The top of a traditional bedside cabinet carries a lamp and wet glasses, and at times a person: 400 N. It lies on a case 552 mm wide and 464 mm deep, whose front corners are rounded to 20 mm radius, and must end flush with the case at the wall. The whole cabinet has a space 700 mm wide and 550 mm deep. Measured from the case's front and midline, the case offers six screw places, 210 mm either side, at 72, 232 and 392 mm back; the middle pair is fixed and the others can slide 3.9 mm each way, front to back. The screws reach 13.2 mm up into the top. It stands beside oak beds with moulded edges, in rooms that are dry in winter and damp in summer. Yearly number: 600.

A moulded edge would cut through veneer, so the top is solid oak, 20 mm thick, with the grain from left to right. Its movement then runs front to back, where the screws can slide: about 1.5 % of 160 mm, or 2.4 mm a year.

Strips are glued into an oversize panel, which is bored, trimmed and moulded as one piece, so the profile runs unbroken round the front corners. The panel ends up 600 × 488 mm, overhanging 24 mm at the front and sides. The corner radius is 20 + 24 = 44 mm, which keeps the overhang even round the case. The edge has a cove and round, 13 mm wide and 12 mm high, and a 2 mm radius below. The rear edge stays square for the wall. Six 2.8 mm pilots, 15 mm deep, leave 5 mm of wood above them.

The part in FreeCAD (millimetres):

```python
"""Top. Oak strips joined edge to edge into an oversize panel, then trimmed and moulded as one; drawn without its glue lines"""

import math

import FreeCAD as App
import Part
from FreeCAD import Vector

CASE_W, CASE_D = 552, 464
POST_R = 20
OVERHANG = 24
CORNER_R = POST_R + OVERHANG
OGEE_W, OGEE_H, OGEE_R, UNDER_R = 13, 12, 9, 2
TOP_T = 20
HALF_W = CASE_W / 2 + OVERHANG
TOP_SCREW_X = 210
TOP_SCREWS = (-160, 0, 160)
PILOT = {2: 1.5, 3: 2.1, 3.5: 2.5, 4: 2.8}  # drills by screw size
PILOT_L = 15
HANDS = (-1, 1)
EPS = 1e-4


def radius_arc(start, end, radius):
    """Short arc in the XZ plane, bulging up from a left-to-right chord if radius > 0, else down."""
    chord = end - start
    sag = abs(radius) - math.sqrt(radius**2 - (chord.Length / 2) ** 2)
    bulge = Vector(-chord.z, 0, chord.x) * (math.copysign(sag, radius) / chord.Length)
    return Part.Arc(start, (start + end) * 0.5 + bulge, end).toShape()


def ogee(height):
    """Cove and round, in (distance out from the edge, height from the upper face)."""
    inner, middle, outer, low, high, back = [
        Vector(HALF_W + x, CASE_D, height + z)
        for x, z in (
            (-OGEE_W, 0),
            (-OGEE_W / 2, -OGEE_H / 2),
            (0, -OGEE_H),
            (1, -OGEE_H),
            (1, 1),
            (-OGEE_W, 1),
        )
    ]
    return Part.Wire(
        [
            radius_arc(inner, middle, -OGEE_R),
            radius_arc(middle, outer, OGEE_R),
            Part.LineSegment(outer, low).toShape(),
            Part.LineSegment(low, high).toShape(),
            Part.LineSegment(high, back).toShape(),
            Part.LineSegment(back, inner).toShape(),
        ]
    )


def moulded_slab(height):
    slab = Part.makeBox(2 * HALF_W, CASE_D + OVERHANG, height, Vector(-HALF_W, -OVERHANG, 0))
    corners = [
        e
        for e in slab.Edges
        if abs(e.CenterOfMass.z - height / 2) < EPS and e.CenterOfMass.y < EPS - OVERHANG
    ]
    slab = slab.makeFillet(CORNER_R, corners)
    under = [
        e
        for e in slab.Edges
        if abs(e.CenterOfMass.z) < EPS and e.CenterOfMass.y < CASE_D - EPS
    ]
    slab = slab.makeFillet(UNDER_R, under)

    side_y = CORNER_R - OVERHANG
    front_x = HALF_W - CORNER_R
    mid_x = front_x + CORNER_R * math.sqrt(0.5)
    mid_y = side_y - CORNER_R * math.sqrt(0.5)
    right_back = Vector(HALF_W, CASE_D, height)
    right_side = Vector(HALF_W, side_y, height)
    right_front = Vector(front_x, -OVERHANG, height)
    left_front = Vector(-front_x, -OVERHANG, height)
    left_side = Vector(-HALF_W, side_y, height)
    left_back = Vector(-HALF_W, CASE_D, height)
    path = Part.Wire(
        [
            Part.LineSegment(right_back, right_side).toShape(),
            Part.Arc(right_side, Vector(mid_x, mid_y, height), right_front).toShape(),
            Part.LineSegment(right_front, left_front).toShape(),
            Part.Arc(left_front, Vector(-mid_x, mid_y, height), left_side).toShape(),
            Part.LineSegment(left_side, left_back).toShape(),
        ]
    )
    return slab.cut(path.makePipeShell([ogee(height)], True, False))


TOP_FIXINGS = [(s * TOP_SCREW_X, CASE_D / 2 + y) for s in HANDS for y in TOP_SCREWS]

pilots = Part.makeCompound(
    [Part.makeCylinder(PILOT[4] / 2, PILOT_L, Vector(x, y, 0)) for x, y in TOP_FIXINGS]
)
top = moulded_slab(TOP_T).cut(pilots)

result = top
Part.show(result)
```
